Each foot of a toy duck is swung by a slotted lever, and this part drives the slot from a turning shaft. Distances run outwards from the face of the shaft's bearing. The shaft is 2 mm steel and ends at 4.7 mm; its last 2.6 mm has a flat 0.6 mm from the centre. The lever is 2 mm thick with its near face at 5.9 mm. Its slot is 3.2 mm wide, flared by 0.7 mm on that face, and crosses the shaft's axis 27.2 mm from the lever's pivot. The lever must swing 7° each way. A tyre turns close by: out to 1.7 mm, it comes within 3.2 mm of the shaft's axis. When the body is closed, the lever arrives sideways and up to 1.8 mm off. A held foot puts 113 mN m on the shaft. Two per toy, 300,000 a year.

A swing of 7° at 27.2 mm needs a throw of 27.2 × tan 7° = 3.35 mm. The pin is 3 mm thick, leaving 0.2 mm in the slot. With the foot held at mid-swing it carries 113 / 3.35 = 34 N. Beyond the slot's flare that acts about 1.75 mm from the disc, so bending is 34 × 1.75 / 2.65 = 22 MPa, which acetal stands. Nearer the ends of the swing the arm shortens and the force grows, so a foot held there has to be tested.

The pin's last 1.4 mm tapers to 1 mm across. Together with the flare, that point catches a lever 1.8 mm off.

The disc is 3.3 mm thick and lies outside the tyre. Behind it only a 4.8 mm hub reaches inwards, 0.8 mm clear of the tread; it lengthens the grip on the shaft to 3.9 mm. The blind bore's floor stops the shaft, and its flat sets the angle. All of this is one moulding.

The part in FreeCAD (millimetres):

```python
"""Crank. z points outwards from the disc's inner face, which lies 2.2 mm out from the bearing's face.

CRANK_X and LEVER_X are measured from the toy's middle, 22 mm inside the bearing's face.
"""

import math
import FreeCAD as App
import Part
from FreeCAD import Vector

DRAFT = 0.6
PRESS = 0.06  # on the diameter of pressed bores
LEVER_X = 27.9
SHAFT_D = 2
SHAFT_FLAT = 0.6
CRANK_R, CRANK_PIN_D, CRANK_X, CRANK_BORE = 3.35, 3, 24.2, 2.5
CRANK_T = LEVER_X - 0.4 - CRANK_X
CRANK_HUB_D, CRANK_HUB_L = 4.8, 2


def pin_z(root, tip, d, draft=DRAFT):
    """A round post or cored hole, d across at its tip and wider toward its root."""
    run = abs(tip - root)
    root_r = d / 2 + run * math.tan(math.radians(draft))
    return Part.makeCone(root_r, d / 2, run, Vector(0, 0, root), Vector(0, 0, tip - root))


def mouth(face, inward, d, edge):
    """The lead-in of a hole that runs from a face, up (1) or down (-1) its axis."""
    return pin_z(face - inward * 0.1, face + inward * (edge + 0.1), d - 0.2, 45)


def flat_bore(z0, flat_z, floor, press=PRESS):
    """A blind bore with a flat toward +x: the floor stops the shaft's end, and the flat clocks it."""
    d = SHAFT_D - press
    bore = Part.makeCylinder(d / 2, floor - z0 + 0.1, Vector(0, 0, z0 - 0.1))
    # The bore is round up to flat_z
    flat = Part.makeBox(d, 2 * d, floor - flat_z + 1, Vector(SHAFT_FLAT, -d, flat_z))
    return bore.cut(flat).fuse(mouth(z0, 1, d, 0.3))


face = CRANK_T
disc = pin_z(0, face, 2 * CRANK_R + 3.6)
crank_pin = Part.makeCylinder(CRANK_PIN_D / 2, 2.6, Vector(CRANK_R, 0, face))
crank_pin_tip = Part.makeCone(CRANK_PIN_D / 2, 0.5, 1.4, Vector(CRANK_R, 0, face + 2.6))
hub = pin_z(0, -CRANK_HUB_L, CRANK_HUB_D)

crank = disc.multiFuse([crank_pin, crank_pin_tip, hub]).removeSplitter()
crank = crank.cut(flat_bore(-CRANK_HUB_L, 0, CRANK_BORE))

result = crank.removeSplitter()
Part.show(result)
```
